Design the shaft that joins a drone's rotor to its bearings. Heights run up from the lower bearing's lower face. Two bearings of 12 mm bore lie at 0 to 8 and 27 to 35 mm. The rotor's hub is pressed on at 42 to 51 mm, with an 11.97 mm bore chamfered 0.7 mm, and has a recess above it, 16 mm across and 2 mm deep. From 53 mm up come a spacer and, from 67 to 90 mm, the propeller, both with 10 mm bores to be centred; the spacer's bore is chamfered 0.5 mm at each end. The propeller pulls upward with up to 200 N at 4,000 rpm; torque goes round the shaft by separate pins. A disc below the lower bearing has to be drawn up against its inner ring by an M5 screw. It works in rain, and 1,800 are needed a year.

Bearings and a press fit on one diameter call for a hard, ground surface that doesn't rust. I use 420 stainless, turned with grinding stock, hardened to 50 HRC, then ground at the seats.

The body is 12 mm from 0.5 to 51 mm. Starting 0.5 mm inside the lower bearing lets the disc pull on the ring before it can touch the shaft. Above the hub sits a 15 mm head, 1.8 mm thick, which stays just below the recess's rim. The rotor pulls up against this head, so thrust never depends on the press fit. The 0.6 mm corner under it eases the stress and clears the hub's chamfer.

A 9.9 mm pilot runs on to 83 mm. It centres the spacer and enters the propeller by 16 mm. In the lower end is an M5 thread 12 mm deep; the propeller's 200 N adds at most 14 MPa to that screw's tightening stress.

The part in CadQuery (millimetres):

```python
"""Motor shaft. z = 0 lies 1 mm below the lower bearing's lower face, so heights here are 1 mm more than in the brief."""

import cadquery as cq

MOTOR_Z = 1
SHAFT_D = 12
BELL_TOP = 54
HEAD_D, HEAD_T, PILOT_D, PILOT_TOP, SHAFT_THREAD = 15, 2, 10, 84, 12

SHAFT_END, SHAFT_CORNER = MOTOR_Z + 0.5, 0.6
SHAFT_R, HEAD_R, PILOT_R = SHAFT_D / 2, HEAD_D / 2, (PILOT_D - 0.1) / 2
SHAFT = [
    (0, SHAFT_END),
    (SHAFT_R - 0.5, SHAFT_END),
    (SHAFT_R, SHAFT_END + 0.5),
    (SHAFT_R, BELL_TOP - HEAD_T - SHAFT_CORNER),
    (SHAFT_R + SHAFT_CORNER, BELL_TOP - HEAD_T),
    (HEAD_R, BELL_TOP - HEAD_T),
    (HEAD_R, BELL_TOP - 0.2),
    (PILOT_R + SHAFT_CORNER, BELL_TOP - 0.2),
    (PILOT_R, BELL_TOP - 0.2 + SHAFT_CORNER),
    (PILOT_R, PILOT_TOP - 1),
    (PILOT_R - 1, PILOT_TOP),
    (0, PILOT_TOP),
]

shaft_end = cq.Workplane("XY", origin=(0, 0, SHAFT_END))

shaft = (
    cq.Workplane("XZ")
    .polyline(SHAFT)
    .close()
    .revolve(360, (0, 0), (0, 1))
    .cut(shaft_end.circle(5 / 2).extrude(SHAFT_THREAD))
    .cut(shaft_end.circle(4.2 / 2).extrude(SHAFT_THREAD + 3, combine=False))
)

result = shaft
```
